Four of these hold a countertop oven above the counter, so that air can pass beneath it.

Datum: the fixing screw's axis, at the oven's underside; mm.

- Oven: underside 30 above the counter, 1.2 of steel sheet in all, with an M3 thread in its upper 0.6 and in a collar 0.8 high above it. M3 × 6 screw, head 5.6 across, driven from below.
- A 5 × 2 slot through the sheet, 17.75 from the axis, can stop the foot from turning.
- Rubber pad: 2 thick and 12.5 across, with a plug for a 7.6 bore; it covers the screw.
- Load: 40 N down when the oven rocks onto two feet, and sideways shoves.
- The sheet above may reach about 100 °C.
- 1,200,000 a year.

Glass-filled PBT stays stiff at 100 °C and moulds in a simple two-plate tool. The foot is a hollow shell, 28 mm high, with walls of 1.5 mm and its open side against the oven, where nobody sees it.

It tapers from 19 × 30 mm at the top to 15.5 × 18.5 mm at the pad. The broad top resists shoves, and the taper lets it leave the mould.

A well runs up the middle to a web 2.5 mm thick, right under the oven. So the 6 mm screw is long enough: 2.5 mm of web and 1.2 mm of sheet leave 2.3 mm for the threaded collar. The well's 7.6 mm mouth passes the screw's head and then takes the pad's plug.

One screw alone would let the foot twist. A key, 3 × 1.4 mm and 2.5 mm high, stands on the heel and enters the slot.

The model, in FreeCAD:

```python
"""Foot. Z = 0 is the counter; the datum, at the oven's underside, is at z = 30."""

import math

import FreeCAD as App
import Part
from FreeCAD import Vector

BOTTOM = 30
CLEAR = 3.4
PAD_H = 2
FOOT_BORE = 7.6
FOOT_FLOOR = 2.5
HEEL, KEY = 18.5, (3, 1.5, 2.5)  # a key on the heel stands in the slot in the oven's sheet


def turned(*points):
    """The solid of a profile (radius, z) about z."""
    outline = [Vector(r, 0, z) for r, z in points]
    face = Part.Face(Part.makePolygon(outline + outline[:1]))
    return face.revolve(Vector(0, 0, 0), Vector(0, 0, 1), 360)


heel = Part.BezierCurve()
heel.setPoles([Vector(0, HEEL, BOTTOM), Vector(0, HEEL - 0.5, 9), Vector(0, 9, PAD_H)])
outline = Part.makePolygon(
    [
        Vector(0, 9, PAD_H),
        Vector(0, -9.5, PAD_H),
        Vector(0, -11.5, BOTTOM),
        Vector(0, HEEL, BOTTOM),
    ]
)
half = Part.Face(Part.Wire(outline.Edges + [heel.toShape()])).extrude(Vector(10, 0, 0))
foot = half.fuse(half.mirror(Vector(0, 0, 0), Vector(1, 0, 0)))
sides = Part.Face(
    Part.makePolygon(
        [
            Vector(-7.75, 20, PAD_H),
            Vector(7.75, 20, PAD_H),
            Vector(9.5, 20, BOTTOM),
            Vector(-9.5, 20, BOTTOM),
            Vector(-7.75, 20, PAD_H),
        ]
    )
).extrude(Vector(0, -40, 0))
foot = foot.common(sides).removeSplitter().Solids[0]
corners = [
    e
    for e in foot.Edges
    if PAD_H + 1 < e.CenterOfMass.z < BOTTOM - 1 and abs(e.CenterOfMass.x) > 1
]
foot = foot.makeFillet(2.5, corners).Solids[0]
rim = max(foot.Faces, key=lambda f: f.CenterOfMass.z)
foot = foot.makeThickness([rim], -1.5, 1e-4, True)  # hollow
foot = foot.fuse(turned((0, PAD_H), (5.1, PAD_H), (4.8, BOTTOM), (0, BOTTOM)))  # screw well

x, y = KEY[0] / 2, (KEY[1] - 0.1) / 2
inset = KEY[2] * math.tan(math.radians(3))
# a wedge narrows along its y, so it is stood up
key = Part.makeWedge(
    -x, 0, -y, -y + inset, -x + inset, x, KEY[2], y, y - inset, x - inset
)
key.rotate(Vector(0, 0, 0), Vector(1, 0, 0), 90)
key.translate(Vector(0, HEEL - KEY[1] / 2, BOTTOM))
foot = foot.fuse(key)

top = BOTTOM - FOOT_FLOOR
foot = foot.cut(
    turned(
        (0, 0),
        (FOOT_BORE / 2, 0),
        (FOOT_BORE / 2, PAD_H + 3),
        (3.5, top),
        (CLEAR / 2, top),
        (CLEAR / 2, BOTTOM),
        (0, BOTTOM),
    )
)

result = foot.removeSplitter()
Part.show(result)
```
